Posts for an electrical box and a valve panel stand on the top beam of a hanging fixture, and must come off for repair. The beam's 2.5 mm wall is too thin to hold their screws, so each post needs a landing on it.
- Datum: the middle of the post's foot, a steel plate 80 × 40 mm and 5 mm thick.
- The foot has two holes for M6 screws on its centre line, 10 and 30 mm from the middle. The post covers the other half.
- The beam is mild steel tube, 60 mm square. At one place it ends 3 mm from the foot's middle, on the side of the screws.
- Load: 30 N down, and a knock of 100 N at 225 mm above the beam.
- Twelve a year, painted with the frame.

Threads need depth that the beam's wall doesn't have, so I weld on a pad and tap that. It is laser-cut from 10 mm S235, which welds to the beam, and tapped after welding so that heat doesn't spoil the threads.

It matches the foot at 80 × 40 mm, and so supports all of it. The two M6 threads lie 10 and 30 mm from the middle. M6 × 12 screws pass the 5 mm foot and hold over 7 mm, more than their own diameter.

At the beam's end the screws lie past the tube, and the pad becomes a short bracket. The knock then makes 100 N × 225 mm = 22.5 N·m. The weakest section runs through the first thread: 34 × 10 mm has 567 mm³, which gives 40 MPa, far below the 235 MPa at which S235 yields. There the threads run right through the pad. Where the screws lie over the beam, the tap stops on its wall, so those threads are finished with a bottoming tap: its lead of 2 mm leaves 8 mm of full thread for the screws' 7 mm. Corners have a 3 mm radius.

CAD program (build123d, mm):

```python
"""Post pad. Its underside, on the beam, is z = 0; the post's foot lies on z = 10, with its middle over the origin."""

from build123d import *

UP = (0, 0, 1)
SMALL_PAD, SMALL_PAD_SCREWS = (80, 40, 10), [(10, 0), (30, 0)]
BASE = (Align.CENTER, Align.CENTER, Align.MIN)


def oblong(width, height, radius=3, at=(0, 0), on=Plane.XY):
    with BuildSketch(on) as sketch:
        with Locations(at):
            RectangleRounded(width, height, radius)
    return sketch.sketch


def slab(width, height, thickness, radius=3, at=(0, 0)):
    extrude(oblong(width, height, radius, at), thickness)


def rods(diameter, length, way, starts, mode=Mode.ADD):
    with Locations(*[Plane(start, z_dir=way) for start in starts]):
        Cylinder(diameter / 2, length, align=BASE, mode=mode)


def holes(diameter, depth, way, starts):
    rods(diameter, depth, way, starts, Mode.SUBTRACT)


def level(points, z):
    return [(x, y, z) for x, y in points]


def through(diameter, thickness, points):
    holes(diameter, thickness, UP, level(points, 0))


def drilled(size, *patterns, at=(0, 0)):
    """A plate of (width, height, thickness) with (diameter, points) through it."""
    with BuildPart() as part:
        slab(*size, at=at)
        for diameter, points in patterns:
            through(diameter, size[2], points)
    return part.part


result = drilled(SMALL_PAD, (6, SMALL_PAD_SCREWS))
```
